A drone's lower circuit board must stand high enough over the hub's bottom plate for a battery strap to pass beneath. Two supports do this, one on each side of the strap; 120 a year. Design the rear one.

Zero is the hub's centre on the plate's top face, with y aft. The strap is 16 mm wide and 1.5 thick, and runs along x over the centre. It is pulled tight often and must not rub on screw threads.

M3 screws stand up at x ±10, y 10, and reach 11.5 mm above the plate. Over the support each takes a rubber grommet, 6 mm across and 4.5 high, and a 4 mm nut. The grommet holds the board 0.7 mm above its seat. Live transistors hang 1 mm below the board, within x ±6.9 and y ±11.6. Within x ±13, another part begins at y = 13.7. Keep at least 0.5 mm between strap and transistors.

One bar across both screws cannot turn, and it gives the strap a smooth edge to run against. It is printed in PA12, which insulates.

Height comes first. The screws leave 3 mm under grommet and nut. At 2.5 mm the transistors hang 2.2 mm above the plate, 0.7 over the strap, and the nut still has its full thread. At 2 mm only 0.2 would remain.

The front face lies at y = 8.1, so with its twin it leaves a way 16.2 mm wide. The threads begin at 8.5, just behind the face. The 3.4 mm screw holes would leave a wall of only 0.2 mm at that face, so a 2.2 mm slit opens each one cleanly.

The way (`STRAP_WAY`) is this narrow because the rail can slide. Its slit holes let it move back 0.28 mm on the screws, and the rubber grommets hold it only lightly. With a way of 16.6 mm, and so a face at y = 8.3, the threads could then stand 0.08 mm proud of the face. At 16.2 mm they stay at least 0.12 mm behind it, and the strap still has 0.2 mm to spare. A rail that has slid forward, by 0.2 mm at most, gives way to the strap.

Between its two end pads the bar drops to 1.4 mm, which clears the transistors by 0.8. It is 25.4 mm long and 4.9 deep, and ends at y = 13.

The model, in build123d:

```python
"""Strap rail. The rear rail, on z = 0. Its face stands just before the screws' threads, even when the rail slides back on them, and keeps the strap off them."""

from build123d import *

M3_PRINTED = 3.4
STACK_PITCH = 20
HOLE_SLIT_W = 2.2
GROMMET_D = 6
STRAP_WAY, RAIL_H, RAIL_BAR_H, RAIL_PAD = 16.2, 2.5, 1.4, 5.4  # two rails lift the lower board over the way for a 16 x 1.5 battery strap
BOTTOM = (Align.CENTER, Align.CENTER, Align.MIN)


def corners(x, y):
    return [(x, y), (-x, y), (-x, -y), (x, -y)]


STACK_HOLES = corners(STACK_PITCH / 2, STACK_PITCH / 2)

screws, depth = [(x, y) for x, y in STACK_HOLES if y > 0], (STACK_PITCH + GROMMET_D - STRAP_WAY) / 2
with BuildPart() as rail:
    with BuildSketch():
        with Locations((0, (STRAP_WAY + depth) / 2)):
            RectangleRounded(STACK_PITCH + RAIL_PAD, depth, 0.5)
    extrude(amount=RAIL_H)
    with Locations((0, STACK_PITCH / 2, RAIL_BAR_H)):  # clears the transistors
        Box(STACK_PITCH - RAIL_PAD, STACK_PITCH, RAIL_H, align=BOTTOM, mode=Mode.SUBTRACT)
    with Locations(*screws):
        Hole(M3_PRINTED / 2)
        Box(HOLE_SLIT_W, depth, RAIL_H, align=(Align.CENTER, Align.MAX, Align.MIN), mode=Mode.SUBTRACT)

result = rail.part
```
